A strap pulls a drone's battery up against the underside of its tray. A soft foam layer is already stuck to the tray; this part lies between the foam and the battery.

- It must keep the smooth battery from creeping when the craft tilts and shakes.
- The foam is 84 x 46 mm and 2 mm thick, with 2 mm corner radii and a 6 mm hole at each of the four screws that it covers. The part is glued to it.
- Four screw heads, 4.7 mm across and 1.4 mm high, stand down from the tray at (±35, ±15) from the foam's centre, and two more like them at (54, ±8), beyond the foam's front end but still over the battery. A driver must reach them, and they must never press into the cells, even with the foam squeezed to half.
- The battery is 48 mm wide and weighs 360 g.
- One per craft, 300 a year.

Foam alone lets a smooth pack slide and thins under the strap. A rubber face does both jobs: it grips the cells and adds a layer that hardly squeezes.

I take 1 mm natural rubber sheet. With the foam at half its thickness, 1 + 1 = 2 mm still separates the cells from the tray, and the screw heads need 1.4. A thinner sheet of 0.4 mm would bring the cells level with them.

The outline follows the foam, 84 x 46 mm with 2 mm corners, so the foam backs all of it. Four 6 mm holes, in line with the foam's, pass the 4.7 mm heads and a driver; the front two heads lie beyond the sheet. The sheet is cut by laser, which needs no die for 300 pieces.

The part in FreeCAD (millimetres):

```python
"""Battery liner."""

import FreeCAD as App
import Part
from FreeCAD import Vector

CRADLES_X = (-83, -13)
POST_Y = 15
POST_X = (CRADLES_X[1] - CRADLES_X[0]) / 2
POSTS = [(x, y) for x in (-POST_X, POST_X) for y in (-POST_Y, POST_Y)]
BATTERY = (126, 48, 27)
LINER_T = 1
BATTERY_PAD = (84, BATTERY[1] - 2)

thickness = LINER_T

pad = Part.makeBox(
    BATTERY_PAD[0],
    BATTERY_PAD[1],
    thickness,
    Vector(-BATTERY_PAD[0] / 2, -BATTERY_PAD[1] / 2, 0),
)
corners = [e for e in pad.Edges if e.BoundBox.ZLength > thickness / 2]
pad = pad.makeFillet(2, corners)

# ways to the tray's screws
holes = [Part.makeCylinder(3, thickness + 2, Vector(x, y, -1)) for x, y in POSTS]
pad = pad.cut(holes)

result = pad
Part.show(result)
```
